At the rear of a mobile robot stands a console with power electronics, among them a 1.5 kW inverter that must be cooled by natural draught. The part closes its back and comes off for service. The opening lies between two side walls of 2 mm steel, 396 mm apart inside, and reaches from the chassis cover up to a hood's edge 516.5 mm above it. Both walls have holes for M4 screws, 14 mm in from their rear edges, at 71.5 and 451.5 mm above the chassis cover. The part carries two louvred filter grilles, each 120 mm wide, with M4 screws 114 mm apart one above the other and a body 100 mm high between them. It also needs an M4 earth connection inside. Damp, dusty air; five a year.

The screws come in from the sides, so the door needs flanges for them to pull on. A sheet of 2 mm DC01 is laser-cut, folded into a shallow channel and powder-coated. Its flanges are 24 mm deep, and its face lies flush with the walls' rear edges.

It is 395.4 mm wide, with 0.3 mm of play on each side, so it slides in but the screws needn't bend the walls far. Its height of 510 mm leaves 5.5 mm at the bottom and 1 mm under the hood. Left open, the slit at the bottom would let dust and splashes in past the filters through 22 cm². So the lower edge gets a clip-on seal of EPDM rubber that stands 7 mm below it when free, and is squeezed to 5.5 mm on the chassis cover. The seal is cut 396 mm long, to reach both walls; its clip is cut away for 5 mm at each end, where the bends leave it no room.

Two millimetres are too thin for a good M4 thread, so steel rivet nuts take the side screws and the grille screws. Their heads must be flush: an ordinary flat head, about 1 mm thick, wouldn't pass in the 0.3 mm of play. The grilles sit near the bottom and the top, 330 mm apart: cool air enters low and warm air leaves high. Each covers a window of 106 x 86 mm, which leaves a rim for it to rest on. A 4 mm hole takes the earth stud, on a face kept free of powder.

The model, in build123d:

```python
"""Console door. z is measured from the floor, with the top of the chassis cover at 228.5; y runs to the rear, with the walls' rear edges at 980."""

from collections import namedtuple
from itertools import groupby
from build123d import *

sheet = 2  # all covers are folded from one thickness, with an inner radius of the same size
rivet_nuts = {4: (6, 10, 2), 6: (9, 14, 3), 8: (11, 18, 4)}  # by thread: hole, length, wall that it grips
wheel_d = 200
axle_z = wheel_d / 2
block_height = 36.5
pad_t = 10
rail_h = 80
rail_z = axle_z + block_height + pad_t
frame_top = rail_z + rail_h
skirt_top = frame_top + sheet
entry_ways = {"mains": (-90, 0, 7), "motor": (62, 0, 8), "encoder": (76, 0, 5), "minus": (105, 0, 9), "left lifts": (-120, 1, 5), "front left": (-105, 1, 4), "rear left": (-90, 1, 4), "rear pipe": (-75, 1, 4),
              "computer": (-60, 1, 5), "pendant": (-45, 1, 5), "box": (-30, 1, 5), "rear bumper": (-15, 1, 4), "front bumper": (0, 1, 4), "earth": (15, 1, 2.5), "CAN": (30, 1, 4), "front pipe": (45, 1, 4),
              "rear right": (72, 1, 4), "front right": (88, 1, 4), "right lifts": (104, 1, 5), "plus": (120, 1, 9)}  # place, row, cable
deck_top = 464
console_width = 400
console_front = 815
console_back = 980
panel_screw_y = 920
panel_screw_zs = (420, 821)
door_z, door_flange, door_screw_zs, console_play = (234, 744), 24, (300, 680), 0.3  # a clip-on seal on the lower edge fills the 5.5 below it
door_grille = (120, 100, 10)
pitch_of = {3: 0.5, 4: 0.7, 5: 0.8, 6: 1, 8: 1.25, 10: 1.5, 12: 1.5, 20: 1.5}
clearance = {3: 3.4, 4: 4.5, 5: 5.5, 6: 6.6, 8: 9, 10: 11}
up = (0, 0, 1)
down = (0, 0, -1)
left = (-1, 0, 0)
back = (0, 1, 0)
front = (0, -1, 0)
Bore = namedtuple("Bore", "at along d depth kind sink pitch", defaults=("plain", 0, 0))


def moved(place, holes):
    return [h._replace(at=tuple((place * Pos(h.at)).position), along=tuple(way(place, h.along))) for h in holes]


def way(place, direction):
    return (place * Pos(direction)).position - place.position


def facing(at, x_dir, z_dir):
    return Plane(at, x_dir=x_dir, z_dir=z_dir).location


def mouth(hole, below=0):
    """Where a screw's head bears at this hole, its shank pointing in."""
    return Location(Plane(Vector(hole.at) + Vector(hole.along) * below, z_dir=-Vector(hole.along)))


def drilled_depth(hole):
    """To where the drill's full diameter goes."""
    return hole.depth + {"blind": 2.5 * (hole.pitch or pitch_of.get(hole.d, 0)), "dowel": 0.6}.get(hole.kind, 0)


def drill_size(hole):
    if hole.kind in ("tapped", "blind"):
        return round(hole.d - (hole.pitch or pitch_of[hole.d]) + 0.001, 1)
    return round(hole.d - 0.2, 1) if hole.kind in ("reamed", "dowel") else hole.d


def drill(holes):
    """Cuts the holes in the part that is being built."""
    hanging = (Align.CENTER, Align.CENTER, Align.MAX)
    for _, same in groupby(holes, key=lambda h: h[2:]):
        same = list(same)
        h, core = same[0], drill_size(same[0]) / 2
        lead = 0 if h.kind == "seat" else 0.2
        with Locations(*[mouth(k, -lead) for k in same]):
            Cylinder(h.d / 2, h.depth + lead, align=hanging, mode=Mode.SUBTRACT)
            if h.sink:
                Cone(h.d / 2 - lead, h.sink / 2 + lead, (h.sink - h.d) / 2 + 2 * lead, align=hanging, mode=Mode.SUBTRACT)
            if h.kind in ("blind", "dowel"):
                Cylinder(core, drilled_depth(h) + lead, align=hanging, mode=Mode.SUBTRACT)
                with Locations((0, 0, -drilled_depth(h) - lead)):
                    Cone(0.1, core, 0.6 * (core - 0.1), align=hanging, mode=Mode.SUBTRACT)


def outline(points, plane=Plane.XY):
    """A face through the points; a third number rounds that corner."""
    with BuildSketch(plane) as sketch:
        with BuildLine():
            Polyline(*[p[:2] for p in points], close=True)
        make_face()
        for x, y, radius in (p for p in points if len(p) == 3):
            fillet(sketch.vertices().sort_by_distance((x, y, 0))[0], radius)
    return sketch.sketch


def rounded_rectangle(width, height, radius, plane=Plane.XY):
    with BuildSketch(plane) as sketch:
        RectangleRounded(width, height, radius)
    return sketch.sketch


def cut_window(width, height, radius, plane, depth):
    extrude(rounded_rectangle(width, height, radius, plane), depth, both=True, mode=Mode.SUBTRACT)


def folded(line, plane, t=sheet):
    """The section of a folded strip: one face follows the line, the metal lies to its left."""
    points = [Vector(p) for p in line]
    runs = [(b - a).normalized() for a, b in zip(points, points[1:])]
    near, far = [], []
    for p, a, b in zip(points, runs[:1] + runs, runs + runs[-1:]):
        q = p + Vector(-a.Y - b.Y, a.X + b.X) * (t / (1 + a.dot(b)))
        bend = a.cross(b).Z
        radii = [(), ()] if abs(bend) < 1e-6 else [(2 * t,), (t,)] if bend > 0 else [(t,), (2 * t,)]
        near.append((p.X, p.Y, *radii[0]))
        far.append((q.X, q.Y, *radii[1]))
    return outline(near + far[::-1], plane)


def channel(width, height, plane, t=sheet):
    return folded([(-width / 2, height), (-width / 2, 0), (width / 2, 0), (width / 2, height)], plane, t)


def behind(holes, d, wall, play=0):
    """The holes for the rivet nuts that take the screws of these holes in a cover."""
    return [Bore(tuple(Vector(h.at) + Vector(h.along) * (h.depth + play)), h.along, rivet_nuts[d][0], wall) for h in holes]


def unit_holes(size):
    return [Bore((0, s * (size[1] / 2 + 7), 3), down, clearance[4], 3) for s in (-1, 1)]


def cut_vent(size, at):
    cut_window(size[0] - 14, size[1] - 14, 4, Plane(at), sheet)


earth_seats = {"Skirt": facing((157, 880, skirt_top), back, up), "Deck": facing((entry_ways["earth"][0], 770, deck_top - sheet), front, down),
               "Console body": facing((150, console_front + sheet, 300), up, back), "Console door": facing((150, console_back - sheet, 300), up, front)}


def stud_hole(name):
    return moved(earth_seats[name], [Bore((0, 0, 0), down, 4, sheet)])[0]


console_inner = console_width - 2 * (sheet + console_play)
panel_screw_holes = [Bore((s * console_width / 2, panel_screw_y, z), (-s, 0, 0), clearance[8], sheet) for s in (-1, 1) for z in panel_screw_zs]
door_screw_holes = [Bore((s * console_width / 2, console_back - 14, z), (-s, 0, 0), clearance[4], sheet) for s in (-1, 1) for z in door_screw_zs]
panel_t = 4
panel_nut_holes, door_nut_holes = behind(panel_screw_holes, 8, panel_t, console_play), behind(door_screw_holes, 4, sheet, console_play)
door_grille_seats = [facing((0, console_back, z), left, back) for z in (door_z[0] + 90, door_z[1] - 90)]
door_grille_holes = [h for at in door_grille_seats for h in moved(at, unit_holes(door_grille))]
door_nut_holes += behind(door_grille_holes, 4, sheet)

with BuildPart() as door:
    extrude(channel(console_inner, door_flange, Plane((0, console_back, door_z[0]), x_dir=(-1, 0, 0), z_dir=up)), door_z[1] - door_z[0], dir=up)
    for at in door_grille_seats:
        cut_vent(door_grille, at)
    drill([*door_nut_holes, stud_hole("Console door")])

result = door.part
```
